A PH1 screwdriver to ISO 8764 folds into the top of a pocket multitool and stands upright for use, so that the body becomes its handle. It turns on a 1.95 mm pin in a layer 2.25 mm wide; shut, it points to the rear in a notch of the 1.5 mm outer plate, whose floor lies 2.0 mm below the pin and which runs from 8.5 to 35 mm behind it. A spring below bears on it 2.7 mm under the pin and can give 0.5 mm, a stop 2.7 mm ahead of the pin and 1.4 to 2.5 mm above it must end the swing at 90 degrees, the screw may take 3.5 N·m, and 100,000 a year have to stand sweat and rain.

Screw torque wants a round shank, but the layer is only 2.25 mm wide. So a 2.2 mm flat tang carries a 4 mm shank set 0.95 mm toward the plate. This keeps the shank's inner side within the tang's inner face, and its outer 1.8 mm lies in the notch, 0.3 mm proud of the plate.

Tang, shank and flutes come as one investment casting in 420. It is drilled, hardened to 52 HRC, ground on the tang and polished. The four flutes run out straight over 7 mm. They and the cone are cast 0.2 mm full and ground to size after hardening: casting holds only about 0.1 mm, and at the tip the wings stand just 0.14 mm out of the core. On the outer side the shank runs down to the tang in a 2 mm radius, with no sharp step. On the inner side, as drawn, the tang ends square 11.5 mm behind the pin, and its two corners stand 0.6 mm out from the round shank. The shank in turn ends square 9 mm behind the pin, 0.27 mm below the tang's lower edge. The foot of each of these steps must get a 0.5 mm radius before the wax die is cut.

The tang is a cam. Shut, its lower flat lies on the spring, 2.7 mm below the pin. A gentle ramp then presses the spring down, and a long end flat, also 2.7 mm from the pin, holds the driver upright while its back meets the stop. The tip is 34.2 mm from the pin, just inside the notch.

The part in FreeCAD (millimetres):

```python
"""Cross driver."""

import math
import FreeCAD as App
import Part
from FreeCAD import Vector

LAYER_T = 2.25
TOOL_T = LAYER_T - 0.05  # each tang turns free beside its spring
UPPER_D = 2.0
SHANK_D, DRIVER_L, SHANK_OFFSET = 4.0, 34.2, 0.95
PH1_TIP_D, PH1_CONE, PH1_CORE_D, PH1_FLUTE = 1.27, 26.5, 1.0, 7
PH1_FLOOR_W, PH1_FLOOR_ANGLE, PH1_FLANK_ANGLE = 0.54, 138, 92
FLUTE_L, SCOOP_X, SCOOP_R = 7, -9, 2
DRIVER_R = 2.7
DRIVER_CAM = [(1.6, -DRIVER_R, 2.6), (DRIVER_R, -1.8, 0.9), (DRIVER_R, DRIVER_R, 1.9)]  # a gentle ramp to open, a long flat to hold it open
DRIVER_TANG = [*DRIVER_CAM, (SCOOP_X, DRIVER_R, 2), (-11.5, 1.6), (-11.5, -1.6), (-4, -2, 3), (-1.5, -DRIVER_R, 3)]


def polar(r, angle):
    return r * math.cos(math.radians(angle)), r * math.sin(math.radians(angle))


def blank(corners, thickness, holes):
    """A flat piece of one outline, with its pin holes."""
    points = [Vector(c[0], c[1], -thickness / 2) for c in corners]
    piece = Part.Face(Part.makePolygon(points + points[:1])).extrude(Vector(0, 0, thickness))
    for x, y, *radius in corners:
        if radius:
            corner = Vector(x, y, 0)
            edge = min(piece.Edges, key=lambda e: e.CenterOfMass.distanceToPoint(corner))
            piece = piece.makeFillet(radius[0], [edge])
    for (x, y), d in holes:
        piece = piece.cut(Part.makeCylinder(d / 2, 2 * thickness, Vector(x, y, -thickness)))
    return piece


r, cone = SHANK_D / 2, (SHANK_D - PH1_TIP_D) / 2 / math.tan(math.radians(PH1_CONE))
tip = Vector(-DRIVER_L, 0, SHANK_OFFSET)
roots = [(0, PH1_CORE_D / 2), (cone, PH1_CORE_D / 2 + cone * math.tan(math.radians(PH1_FLUTE))), (FLUTE_L, r + 0.05)]
floor = Vector(PH1_FLOOR_W / 2 / math.tan(math.radians(PH1_FLOOR_ANGLE / 2)), PH1_FLOOR_W / 2, 0)
flank = floor + Vector(*polar(r, PH1_FLANK_ANGLE / 2), 0)

profile = [(-DRIVER_L, 0), (SCOOP_X, 0), (SCOOP_X, r), (cone - DRIVER_L, r), (-DRIVER_L, PH1_TIP_D / 2)]
points = [Vector(x, y, SHANK_OFFSET) for x, y in profile]
driver = Part.Face(Part.makePolygon(points + points[:1])).revolve(tip, Vector(1, 0, 0), 360)

# four flutes; they run out straight, not in an arc
section = [(floor.x, -floor.y), (flank.x, -flank.y), (flank.x, flank.y), (floor.x, floor.y), (0, 0)]
wires = []
for along, root in roots:
    points = [tip + Vector(along, root + x, y) for x, y in section]
    wires.append(Part.makePolygon(points + points[:1]))
flute = Part.makeLoft(wires, True, True)
for k in range(4):
    driver = driver.cut(flute.rotated(tip, Vector(1, 0, 0), 90 * k))

# the shank runs down to the flat tang
scoop = Part.makeCylinder(SCOOP_R, 2 * SHANK_D, Vector(SCOOP_X, -SHANK_D, TOOL_T / 2 + SCOOP_R), Vector(0, 1, 0))
driver = driver.cut(scoop).fuse(blank(DRIVER_TANG, TOOL_T, [((0, 0), UPPER_D)])).removeSplitter()

result = driver
Part.show(result)
```
